- Job: the fixed journal on which a flat lift link of a sewer crawler swings.
- Starting from the lug's face at 0 mm: a flanged polymer bush, bore 10, from 0 to 6, pressed into the link; the link itself, from 1 to 6.
- The lug has an M6 thread, usable for 8 mm. An M6 button-head screw 16 long, with a 10.5 mm head, goes through the journal.
- The screw must be fully tightened while the link still turns freely.
- The link must not slide off, even if its 12 mm bush works loose.
- Radial load up to 500 N in use, 3.5 kN in a fall; slow swings of 70°, set by hand.
- Unsealed, in sewage and grit.
- 1,200 a year.

A tight screw and a free link need a spacer between them. The sleeve's journal is 6.1 mm long against the bush's 6, so the screw clamps the sleeve on the lug and the link keeps 0.1 mm of end play.

It is turned complete from stainless 303 bar, which cuts freely, though it pits sooner than 304 in sewage. The journal is 9.94 mm for the 10 mm bush, and the bore of 6.2 clears the screw. At 500 N the bush sees 500/(10 × 6) = 8 MPa, low for a polymer that moves slowly. In a fall it sees 58 MPa; bush and screwed joint are to be tested for that.

A flange 20 mm wide and 2 mm thick forms one piece with the journal. It overlaps the link by 4 mm all round the bush's hole, so a loose bush can't free the link. With 8.1 mm under its head, the 16 mm screw has 7.9 mm of thread.

CAD program (build123d, mm):

```python
"""Pivot sleeve."""

from math import radians, sin, tan
from build123d import *

PIVOT_BUSH = (10, 12, 6)
Y = Vector(0, 1, 0)
Z = Vector(0, 0, 1)
ADD = Mode.ADD


def outline(points):
    """A face through points (u, v); a third number rounds that corner, a negative one chamfers it."""
    corners, runs = [Vector(*p[:2]) for p in points], []
    for k, point in enumerate(points):
        here, size = corners[k], point[2] if len(point) > 2 else 0
        back, ahead = (corners[k - 1] - here).normalized(), (corners[(k + 1) % len(points)] - here).normalized()
        half = radians(back.get_angle(ahead)) / 2
        leg = size / tan(half) if size > 0 else -size
        crest = [here + (back + ahead).normalized() * (size / sin(half) - size)] if size > 0 else []
        runs.append([here + back * leg, *crest, here + ahead * leg])
    with BuildSketch() as sketch:
        with BuildLine():
            for before, run in zip(runs[-1:] + runs, runs):
                for piece in ([before[-1], run[0]], run):
                    if (piece[0] - piece[-1]).length > 1e-6:
                        (ThreePointArc if len(piece) == 3 else Line)(*piece)
        make_face()
    return sketch.face()


def turned(points, axis=Axis.Z, mode=ADD):
    """Revolves a profile of (radius, length) about Z or X."""
    plane = Plane.XZ if axis == Axis.Z else Plane(Vector(), x_dir=Y, z_dir=-Z)
    revolve(plane * outline(points), axis, mode=mode)


SLEEVE_L = PIVOT_BUSH[2] + 0.1

with BuildPart() as sleeve:
    turned([(3.1, 0), (4.97, 0, -0.4), (4.97, SLEEVE_L), (10, SLEEVE_L), (10, SLEEVE_L + 2, -0.7), (3.1, SLEEVE_L + 2)])

result = sleeve.part
```
